- Carries the moving end of a cable chain beside a motor on a printer's gantry.
- Datum: x outward from the motor mount's side face, y rearward from the middle of its two threads, z up from the mount's foot.
- Mount: M4 threads at y ±10, z 16. Above z 33 the motor continues the same flat face.
- Chain: 56 mm wide, its middle at x 41.5. Its floor rests at z 69, with M4 screws at y 11.6 and 33.6, driven from above; no hand gets underneath. Its last pin is at y −16.4, z 87.
- Load: 30 N down and 30 N along y, reversing millions of times.
- Room: the machine's side ends at x 71.5, and the chain's lower run passes below z −29.
- 200 a year.

A shelf is needed 69 mm up and a foot at 16 mm, on one flat face. One bend does it: a 3 mm S235 blank, laser-cut and folded to an L. The wall lies flat against mount and motor, and the shelf reaches out to x 67.5, under nearly the whole chain and inside the machine's side.

The bracket is 64 mm wide, so the shelf starts just before the chain's last pin and runs past both screws. The chain's weight gives 30 × 41.5 = 1245 N mm at the wall. Across the two 4.5 mm screw holes 82 mm³ remain, hence 15 MPa, low enough for endless reversals. The pull along y comes through the chain's last pin, 71 mm above the foot's screws, which stand 20 mm apart, and loads each with 30 × 71 / 20 = 107 N.

As nobody can hold a nut below, the shelf has two 5.4 mm holes for pressed-in M4 nuts. The outer corners are rounded by 3 mm. The bracket is tumbled and powder coated.

The part in FreeCAD (millimetres):

```python
"""Chain bracket. Built in the whole printer's coordinates, where the brief's datum lies at x 778.5, y -33.6, z 1197."""

import math
import FreeCAD as App
import Part
from FreeCAD import Vector

CELL = 32
HALF = 850
BASE_Z = 65
LOWER_POST = 1000
MID_Z = BASE_Z + LOWER_POST
CLEAR = {3: 3.4, 4: 4.5, 5: 5.5, 6: 6.6, 8: 9}
CLINCH_HOLE = {3: 4.2, 4: 5.4}
MOTOR = 57
BELT_PITCH = 3
BELT_BACK = 1.2
PITCH_LINE = 0.38
SMALL = 20
SMALL_R = SMALL * BELT_PITCH / math.tau - PITCH_LINE
BELT_R = SMALL_R + BELT_BACK
BLOCK_H = 28
SILL_SLOT_Z = MID_Z + 1.5 * CELL
BRACKET_T = 3
Y_BEAM_Z = SILL_SLOT_Z - CELL / 2
Y_BEAM_TOP = Y_BEAM_Z + 2 * CELL
PLATE_Z, PLATE_T = Y_BEAM_TOP + BLOCK_H, 8
DECK_Z = PLATE_Z + PLATE_T
BACK_Y = -CELL / 2 - BLOCK_H
X_BELT_Y = BACK_Y + BELT_R
X_MOTOR_X = 750
CHAIN_HOLES = (28, 50)
Y_CHAIN_X = 820
Y_CHAIN_END = -50
Y_CHAIN_SHELF = 1266
CHAIN_BRACKET_Y, CHAIN_BRACKET_SCREWS = (-54, 10), [(X_BELT_Y + side * 10, DECK_Z + 16) for side in (-1, 1)]
X = Vector(1, 0, 0)
Y = Vector(0, 1, 0)
Z = Vector(0, 0, 1)


def folded(points, t, y, width):
    """A bent sheet with the section given by these (x, z) points, without its bend radii."""
    outline = Part.makePolygon([Vector(x, y, z) for x, z in points + points[:1]])
    return Part.Face(outline).extrude(Y * width)


def bend(shape, x, z, r):
    """Round the edge that runs along y at this x and z."""
    edges = [e for e in shape.Edges
             if all(math.hypot(v.X - x, v.Z - z) < 0.01 for v in e.Vertexes)]
    return shape.makeFillet(r, edges)


def y_chain_screws():
    return [(Y_CHAIN_X, Y_CHAIN_END + d) for d in CHAIN_HOLES]


t, side = BRACKET_T, X_MOTOR_X + MOTOR / 2
end, foot = HALF - 4, DECK_Z + 4
section = [
    (end, Y_CHAIN_SHELF),
    (side, Y_CHAIN_SHELF),
    (side, foot),
    (side + t, foot),
    (side + t, Y_CHAIN_SHELF - t),
    (end, Y_CHAIN_SHELF - t),
]
p = folded(section, t, CHAIN_BRACKET_Y[0], CHAIN_BRACKET_Y[1] - CHAIN_BRACKET_Y[0])

# the inside radius is t
p = bend(p, side, Y_CHAIN_SHELF, 2 * t)
p = bend(p, side + t, Y_CHAIN_SHELF - t, t)

# the sheet's four free corners
p = p.makeFillet(3, [e for e in p.Edges if abs(e.Length - t) < 0.01])

holes = [Part.makeCylinder(CLEAR[4] / 2, t, Vector(side, y, z), X) for y, z in CHAIN_BRACKET_SCREWS]
holes += [Part.makeCylinder(CLINCH_HOLE[4] / 2, t, Vector(x, y, Y_CHAIN_SHELF - t), Z) for x, y in y_chain_screws()]

result = p.cut(holes)
Part.show(result)
```
